The rear axle beam of a ladle truck rocks about a lengthwise pin. A hard stop on each side must end the swing at 2 degrees, after rubber buffers have touched.

Datum: the pin's axis for y, the floor for z, the truck's back for x.

- Pin axis at z = 180. The beam is a box section 160 high and 100 wide with rounded corners, from x = 410 to 510, centred on the pin and reaching to y = 500.
- Deck underside at z = 410; cross plate's rear face at x = 520, out to y = 440. Both can be welded to.
- Free room: y = 160 to 440.
- Worst load: one wheel carries the whole axle, 17 kN at y = 640, which is 10.9 kN m about the pin.
- Number: 40 a year.

A stop far from the pin sees less force, so its outer face goes to y = 410, near the cross plate's end. There 10.9 kN m becomes 26.5 kN.

The beam's top, tilted by 2 degrees, reaches 180 + 80/cos 2° + 410 × tan 2° = 274.4 mm at that face. The stop hangs from the deck down to exactly this height, which makes it 135.6 mm tall.

It is a plain rectangle of 20 mm S355, laser-cut and 100 mm long, so it covers the beam's flat top from edge radius to edge radius. Averaged over the 68 × 20 mm above that flat, the load is about 20 MPa, though the outer edge touches first. Two of its edges lie in the corner of deck and cross plate, and welds along both keep it from folding sideways.

The part in CadQuery (millimetres):

```python
"""Rocker stop. Welded into the corner of deck and cross plate.
Drawn flat: X is the truck's x, Y the height z above the floor, and Z runs through the plate's thickness."""

from math import cos, radians, tan
import cadquery as cq

LEG_TOP = 420
DECK_T = 10
PLATE_T = 20
DECK_LOW = LEG_TOP - DECK_T
CROSS_X = 520
WHEEL_R = 180
BEAM_H = 160
ROCK = 2
HARD_STOP_Y, HARD_STOP_L = 410, 100

low = WHEEL_R + BEAM_H / 2 / cos(radians(ROCK)) + HARD_STOP_Y * tan(radians(ROCK))
stop = (
    cq.Workplane("XY")
    .moveTo(CROSS_X - HARD_STOP_L, low)
    .rect(HARD_STOP_L, DECK_LOW - low, centered=False)
    .extrude(PLATE_T)
)

result = stop
```
